The neck hangs under a robot's turning body and joins it to the waist bearing. Heights are measured down from the joint face; angles run anticlockwise from above, from the robot's rear.

- Crossed-roller bearing, 180 mm outside, from 12 to 37 mm down, held by a screwed ring; a 160 × 12 mm seal below it.
- Countershaft bush, 48 mm, at radius 137.5 mm and 22°, flange seated 24 mm down.
- Pinion post, 20 mm spigot, at radius 229 mm and 36°.
- The joint encloses an oil-filled gear room.
- Just past ±180° of turn the neck must be stopped by a lever at the base's rear, which reaches in to radius 131 mm, 47 to 66 mm down. The lever pivots at radius 275 mm, has a tip of 10 mm radius, and swings 14° either way onto a buffer.
- Fixed parts lie below 66 mm, and below 30 mm beyond radius 175. The bearing's post is fixed too, and rises through the seal and the bearing, 130 mm across at the seal.
- Load: 3 kN down, 3 kN m overturning, 900 N m turning.
- 20 a year.

A round bearing seat, an offset gear floor and a stop in one stiff piece suggest a casting. At 20 a year that means sand, in iron, with at least 1° of draft and 3 mm of stock on machined faces.

The steps for clamp ring, bearing and seal shrink downward, so all three are bored from the top in one clamping and stay concentric. The bearing lies on a ledge and a ring with 24 M6 screws holds it. At 3 kN m on their 196 mm circle the worst screw gains 4·3000/(24·0.196) = 2.6 kN.

The gear floor is 14 mm thick. An O-ring groove follows the gear room's outline, inside eleven M8 screws that enter from below.

The stop lug points forward, so after nearly half a turn either way it meets the rear lever, and pushes it onto its buffer about 3° past 180°. It is 30 mm wide and reaches radius 152. The lever's tip then bears on it at radius 146, where the full torque puts 6.2 kN on it and about 20 MPa at its root.

The part in FreeCAD (millimetres):

```python
"""Neck. z runs up from the underside of the robot's base, so the joint face lies at z = 262; x points to the rear."""

import math
import FreeCAD as App
import Part
from FreeCAD import Vector

UP, DOWN = Vector(0, 0, 1), Vector(0, 0, -1)
SIDES = (-1, 1)


def polar(radius, angle):
    return radius * math.cos(math.radians(angle)), radius * math.sin(math.radians(angle))


def circle_of(centre, diameter, count, start=0):
    return [centre + Vector(*polar(diameter / 2, start + 360 * k / count), 0) for k in range(count)]


def included_angle(a, b, opposite):
    return math.degrees(math.acos((a * a + b * b - opposite * opposite) / (2 * a * b)))


PITCH = {5: 0.8, 6: 1}
CLEARANCE = {8: 9}
BEARINGS = {  # bore, outside, width, as sold
    "RB12025": (120, 180, 25, "crossed roller bearing RB12025, preloaded"),
}
LIGHT_FITS = {"RB12025": (-0.01, -0.01)}
SEATS = {size: (bore + LIGHT_FITS[size][0], outside - LIGHT_FITS[size][1], *rest) for size, (bore, outside, *rest) in BEARINGS.items()}
SEALS = {"waist": (130, 160, 12)}
GROOVE_WIDTH = 3
GROOVE_DEPTH = 1.5
CLAMP_GAP = 0.2
LEAD_IN = 0.5  # chamfer of seats and shaft ends
MARK_D, MARK_DEPTH = 3, 1  # a pair of these drilled marks lines up at the zero of each of the arm's axes
DRAFT = 1
STOCK = 3  # on the machined faces of castings
BULL, BULL_PINION = (2.5, 98, -0.3, 25), (2.5, 12, 0.3, 25)
WHEEL, MOTOR_PINION = (1.25, 151, -0.45, 20), (1.25, 11, 0.4, 20)
BUSH_LENGTH = 20  # under the flange
BUSH_D = 48
BUSH_THROW = 0.1
BUSH_FLANGE_D = 68
BUSH_FACE_D = 70
BUSH_THREAD = 13.5
OUTPUT_CENTRES = BULL[0] * (BULL[1] + BULL_PINION[1]) / 2
INPUT_CENTRES = WHEEL[0] * (WHEEL[1] + MOTOR_PINION[1]) / 2
WAIST_MOTOR_R, WAIST_MOTOR_ANGLE = 229, 36
WAIST_MOTOR = polar(WAIST_MOTOR_R, WAIST_MOTOR_ANGLE)
WAIST_COUNTER_ANGLE = WAIST_MOTOR_ANGLE - included_angle(WAIST_MOTOR_R, OUTPUT_CENTRES, INPUT_CENTRES)
WAIST_COUNTER = polar(OUTPUT_CENTRES, WAIST_COUNTER_ANGLE)
WAIST_BUSH = (WAIST_COUNTER[0] + WAIST_COUNTER[1] * BUSH_THROW / OUTPUT_CENTRES,
              WAIST_COUNTER[1] - WAIST_COUNTER[0] * BUSH_THROW / OUTPUT_CENTRES)
LUG_REACH = 152
LUG_WIDTH = 30
WAIST_BEARING_Z = 225
WAIST_BEARING_TOP = WAIST_BEARING_Z + BEARINGS["RB12025"][2]
CLAMP_RING_D = 216
CLAMP_RING_SCREWS = circle_of(Vector(0, 0, WAIST_BEARING_TOP - CLAMP_GAP), 196, 24)
NECK_R, NECK_BOTTOM, NECK_PLATE, NECK_TOP = 124, 200, 248, 262
NECK_BORE_D = 136
WAIST_TRAIN_Z = 258
NOSE_POST_SPIGOT = 20
PLINTH = [(-95, -89, 60), (110, -109, 40), (*WAIST_COUNTER, 122), (*WAIST_MOTOR, 76), (-95, 89, 60)]
NECK_SCREWS = [(-120, -115), (-143, -35), (-143, 35), (-120, 115), (-10, 153), (100, 176), (243, 153), (226, -3), (125, -122), (40, -139), (-50, -137)]
WAIST_ROOM = [(0, 0, 131), (*WAIST_COUNTER, 100), (*WAIST_MOTOR, 40)]
NECK_CORD = [(x, y, radius + 3.5) for x, y, radius in WAIST_ROOM]
NECK_DOWELS = [(186, 196), (-85, -130)]
NECK_SEATS, NECK_SEAT_D = [Vector(x, y, NECK_PLATE + 2) for x, y in NECK_SCREWS], 15  # spot faces under the screws' heads
WAIST_PAD = Vector(*WAIST_BUSH, WAIST_TRAIN_Z - BUSH_LENGTH)
BUSH_SCREWS = circle_of(WAIST_PAD, 58, 2, WAIST_COUNTER_ANGLE + 90)
WAIST_DRAIN = Vector(175, 30, NECK_PLATE)


def hull(circles, z):
    """The outline stretched round circles (x, y, radius), which are listed counter-clockwise."""
    pairs = list(zip(circles, circles[1:] + circles[:1]))
    normals = [math.degrees(math.atan2(b[1] - a[1], b[0] - a[0]) - math.acos((a[2] - b[2]) / math.dist(a[:2], b[:2]))) for a, b in pairs]

    def rim(c, angle):
        x, y = polar(c[2], angle)
        return Vector(c[0] + x, c[1] + y, z)

    edges = []
    for k, (a, b) in enumerate(pairs):
        before, after = normals[k - 1], normals[k]
        edges.append(Part.Arc(rim(a, before), rim(a, before + (after - before) % 360 / 2), rim(a, after)).toShape())
        edges.append(Part.LineSegment(rim(a, after), rim(b, after)).toShape())
    return Part.Wire(edges)


def oblong(x0, x1, half, r):
    """The corner circles of a rectangle about the x axis, with corner radius r."""
    return [(x0 + r, r - half, r), (x1 - r, r - half, r), (x1 - r, half - r, r), (x0 + r, half - r, r)]


def grown(circles, margin):
    return [(x, y, radius + margin) for x, y, radius in circles]


def drafted(circles, top, bottom):
    """A block with the outline round the circles at its top, drawn in by the draft towards its bottom."""
    inset = (top - bottom) * math.tan(math.radians(DRAFT))
    return Part.makeLoft([hull(grown(circles, -inset), bottom), hull(circles, top)], True, True)


def drill(part, places, diameter, depth, into=DOWN):
    return part.cut([Part.makeCylinder(diameter / 2, depth, place, into) for place in places])


def tap(part, places, size, depth, into=DOWN):
    """Metric threads, drilled three pitches deeper."""
    part = drill(part, places, size - PITCH[size], depth + 3 * PITCH[size], into)
    return drill(part, places, size, depth, into)


def seat(part, place, diameter, depth, into=DOWN):
    """A bored seat with its lead-in."""
    part = drill(part, [place], diameter, depth, into)
    return part.cut(Part.makeCone(diameter / 2 + LEAD_IN, diameter / 2, LEAD_IN, place, into))


def cord_groove(part, circles, z):
    """The groove of an O-ring that is stretched round circles, upward from z."""
    inner, outer = (Part.Face(hull(grown(circles, s * GROOVE_WIDTH / 2), z)) for s in SIDES)
    return part.cut(outer.cut(inner).extrude(Vector(0, 0, GROOVE_DEPTH)))


def neck_casting():
    plinth = drafted(PLINTH, NECK_TOP + STOCK, NECK_PLATE)
    barrel = Part.makeCone(NECK_R - 2, NECK_R, NECK_PLATE - NECK_BOTTOM, Vector(0, 0, NECK_BOTTOM))
    lug = drafted(oblong(-LUG_REACH - 1, 10 - NECK_R, LUG_WIDTH / 2 + 0.5, 3), NECK_PLATE + 1, NECK_BOTTOM)
    pad_face = WAIST_PAD + Vector(0, 0, -STOCK)
    pad = Part.makeCone(BUSH_FLANGE_D / 2, BUSH_FLANGE_D / 2 + 1.5, 14, pad_face)
    casting = plinth.multiFuse([barrel, lug, pad]).removeSplitter()
    casting = casting.cut(Part.makeCone(BUSH_FACE_D / 2 + 0.5, BUSH_FACE_D / 2 + 2.5, 40, pad_face, DOWN))
    return drill(casting, [Vector(0, 0, NECK_BOTTOM)], NECK_BORE_D, NECK_TOP + STOCK - NECK_BOTTOM, UP)


def make_neck():
    neck = neck_casting()
    neck = neck.cut(Part.makeBox(600, 600, 2 * STOCK, Vector(-300, -300, NECK_TOP)))
    ledge = WAIST_BEARING_TOP - CLAMP_GAP
    neck = drill(neck, [Vector(0, 0, NECK_TOP)], CLAMP_RING_D + 1, NECK_TOP - ledge)
    neck = seat(neck, Vector(0, 0, ledge), SEATS["RB12025"][1], ledge - WAIST_BEARING_Z)
    neck = seat(neck, Vector(0, 0, WAIST_BEARING_Z), SEALS["waist"][1], 16)

    # The bore of an eccentric bush, and the face under its flange
    neck = drill(neck, [WAIST_PAD], BUSH_FACE_D, STOCK + 2)
    neck = seat(neck, WAIST_PAD, BUSH_D, 30, UP)
    neck = tap(neck, BUSH_SCREWS, 5, BUSH_THREAD, UP)

    neck = seat(neck, Vector(*WAIST_MOTOR, NECK_TOP), NOSE_POST_SPIGOT, NECK_TOP - NECK_PLATE)
    neck = drill(neck, [Vector(x, y, NECK_TOP) for x, y in NECK_SCREWS], CLEARANCE[8], 20)
    neck = drill(neck, NECK_SEATS, NECK_SEAT_D, 2 * STOCK)
    neck = drill(neck, [Vector(x, y, NECK_TOP) for x, y in NECK_DOWELS], 8, 20)
    neck = tap(neck, CLAMP_RING_SCREWS, 6, 15)
    neck = drill(neck, [WAIST_DRAIN], 12, NECK_TOP - NECK_PLATE, UP)  # M12 x 1.5
    neck = cord_groove(neck, NECK_CORD, NECK_TOP - GROOVE_DEPTH)
    neck = drill(neck, [Vector(0, NECK_R - 1.5, NECK_BOTTOM + 5)], MARK_D, MARK_DEPTH, Vector(0, -1, 0))
    return neck.removeSplitter()


result = make_neck()
Part.show(result)
```
